In an exoskeleton's actuator, two steel stops on rope ends lie in an open pocket of a moving aluminium block. The pocket's ends take the rope's pull. Your part only keeps the stops from falling out when a rope is slack.

Datum is the pocket's centre, on the block's flat upright face. The pocket is 7.2 wide and 19 high, and the stops are 5.5 thick and lie below the face. The face runs from 8 left to 12 right, and from 18.5 below to 16.5 above. It has M3 threads 4.5 left, at 14 below and 13 above. Screwdriver holes of 6.2 mm, 7.5 right at 14 below and 5 above, must stay open. A fixed cover passes 3.4 mm in front of the face. The part comes off for every rope change. Four a year.

With no pull to carry, the part can be a flat plate, and the 3.4 mm in front of the face decides its thickness. Stainless sheet of 1.2 mm under M3 button heads, 1.65 mm high, comes to 2.9 mm and clears the cover by half a millimetre.

The plate is 11.6 x 34.5 mm. It starts at the face's left edge and ends level with the pocket's right edge. That covers the whole pocket and stays 0.8 mm short of the screwdriver holes, so these stay open with the plate in place. Both 3.4 mm holes lie on the left, one near each end, clear of the stops.

A laser cuts the outline, its 1.5 mm corners and the holes in one go, and deburring finishes it. Stainless needs no coating that repeated removal would wear off.

The model, in CadQuery:

```python
"""Rope retainer. The origin lies 15 mm right of the pocket's centre and 16.5 mm below it."""

import cadquery as cq

CLEAR = {3: 3.4, 4: 4.5, 5: 5.5, 6: 6.6, 8: 9}  # clearance holes
SHEAVE_PITCH = 30
ROPE_X = (-SHEAVE_PITCH / 2, SHEAVE_PITCH / 2)
NUT_L = 25
NOSE_L = 8
PAD_FOOT = -2
POCKET_W = 7.2
PAD_OUT = -23
RETAINER_T = 1.21
RETAINER_SCREWS = ((-19.5, 2.5), (-19.5, 29.5))

x0, x1 = PAD_OUT, ROPE_X[0] + POCKET_W / 2
y0, y1 = PAD_FOOT + 0.5, NUT_L + NOSE_L

plate = (
    cq.Workplane("XY")
    .box(x1 - x0, y1 - y0, RETAINER_T, centered=False)
    .translate((x0, y0, 0))
    .edges("|Z")
    .fillet(1.5)
    .faces(">Z")
    .workplane(origin=(0, 0, 0))
    .pushPoints(RETAINER_SCREWS)
    .hole(CLEAR[3])
)

result = plate
```
